Double-acting piston for a small pneumatic gripper, 300 a year. All heights are from its lower face.

- Bore: 28.6 mm, honed and hard anodised; stroke 19 mm; up to 8 bar on either side, 150 N sideways.
- Total height is limited to 10.4 mm by the bore's roof.
- Seal: quad ring with a 2.62 mm section, at about 10% squeeze, to move at 0.7 bar. At the bottom of the stroke the bore's lead-in ends at height 2.1; at the top an air hole begins at 6.8. The seal must stay between them.
- A ring magnet, 27 x 20 x 3 mm, for switches outside the cylinder.
- Rod: 9.85 mm, entering 2 mm from above, sealed by a 4.5 x 1 mm O-ring and held by an M4 x 12 screw from below.
- The lower face lands on a flat 16 mm boss when the jaws close empty.
- -28 to 80 °C.

The piston may touch the anodised bore, so I turn it from phosphor bronze at 28.5 mm and need no separate wear ring. Outside, seal groove and rod pilot come from one chucking, which keeps them concentric.

The height budget is 10.2 mm. A 2.3 mm foot keeps the seal above the bore's lead-in. The 3.3 mm groove follows and ends at 5.6 mm, below the air hole. Its floor is 23.88 mm across, leaving 2.36 mm for the 2.62 mm section: 10% squeeze.

After a 1.4 mm land the outside steps down to 19.85 mm, where the magnet is glued on. The step stands 0.2 mm above the magnet.

The rod sits in a 9.88 mm pilot, 2 mm deep. Under it is a recess 6.8 mm wide and 0.75 mm deep, which squeezes the 1 mm O-ring by a quarter. The screw's head is sunk 4.3 mm from below so that it can't meet the boss. Just over 3 mm of bronze remains between the two recesses.

CAD program (FreeCAD, mm):

```python
"""Piston."""

import math
import FreeCAD as App
import Part
from FreeCAD import Vector

EDGE = 0.3
DRILL_POINT = 118
BORE_D = 28.6
BUSH_BORE = 10
PISTON_D, PISTON_T = BORE_D - 0.1, 10.2
PISTON_FOOT, PISTON_LAND = 2.3, 1.4  # under and over the seal; the foot keeps it above the bore's lead-in
QUAD_GROOVE_D = 23.88
QUAD_GROOVE_W = 3.3
MAGNET_ID = 20
MAGNET_SEAT_D, MAGNET_Z = MAGNET_ID - 0.15, PISTON_FOOT + QUAD_GROOVE_W + PISTON_LAND  # with a gap for glue
JOINT_RECESS_D = 6.8
JOINT_RECESS_DEPTH = 0.75
PISTON_HOLE_D, PISTON_HEAD_D, PISTON_HEAD_DEPTH = 4.5, 8, 4.3
ROD_D = BUSH_BORE - 0.15  # the rod runs clear in its 10 mm bush, above the piston
PILOT_D, PILOT_DEPTH = ROD_D + 0.03, 2  # locates the rod in the piston


def tan(degrees):
    return math.tan(math.radians(degrees))


def hole(*steps, mouth=EDGE, point=False):
    """What a hole takes away, down from z = 0: steps (diameter, depth), a chamfered mouth, and the drill's point."""
    profile, top = [(0, 0), (steps[0][0] / 2 + mouth, 0)], mouth
    for d, depth in steps:
        profile += [(d / 2, -top), (d / 2, -depth)]
        top = depth
    profile.append((0, -top - point * steps[-1][0] / 2 / tan(DRILL_POINT / 2)))
    points = [Vector(x, 0, z) for x, z in dict.fromkeys(profile)]
    section = Part.Face(Part.makePolygon(points + points[:1]))
    return section.revolve(Vector(0, 0, 0), Vector(0, 0, 1), 360)


def base(x, y):
    return App.Placement(Vector(x, y, 0), App.Rotation(Vector(1, 0, 0), 180))


def rims(part, radius):
    """The circular edges of that radius."""
    return [e for e in part.Edges if isinstance(e.Curve, Part.Circle) and abs(e.Curve.Radius - radius) < 1e-4]


piston = Part.makeCylinder(PISTON_D / 2, MAGNET_Z)
piston = piston.fuse(Part.makeCylinder(MAGNET_SEAT_D / 2, PISTON_T)).removeSplitter()
seat_rim = max(rims(piston, MAGNET_SEAT_D / 2), key=lambda e: e.CenterOfMass.z)
piston = piston.makeChamfer(EDGE, rims(piston, PISTON_D / 2) + [seat_rim])

foot_top = Vector(0, 0, PISTON_FOOT)
groove = Part.makeCylinder(PISTON_D, QUAD_GROOVE_W, foot_top)
groove = groove.cut(Part.makeCylinder(QUAD_GROOVE_D / 2, QUAD_GROOVE_W, foot_top))
piston = piston.cut(groove)

# Pilot for the rod and recess for its seal above, the screw's head below
rod_hole = hole((PILOT_D, PILOT_DEPTH), (JOINT_RECESS_D, PILOT_DEPTH + JOINT_RECESS_DEPTH), (PISTON_HOLE_D, PISTON_T))
piston = piston.cut(rod_hole.translated(Vector(0, 0, PISTON_T)))
head_hole = hole((PISTON_HEAD_D, PISTON_HEAD_DEPTH))
piston = piston.cut(head_hole.transformed(base(0, 0).toMatrix()))

result = piston.removeSplitter()
Part.show(result)
```
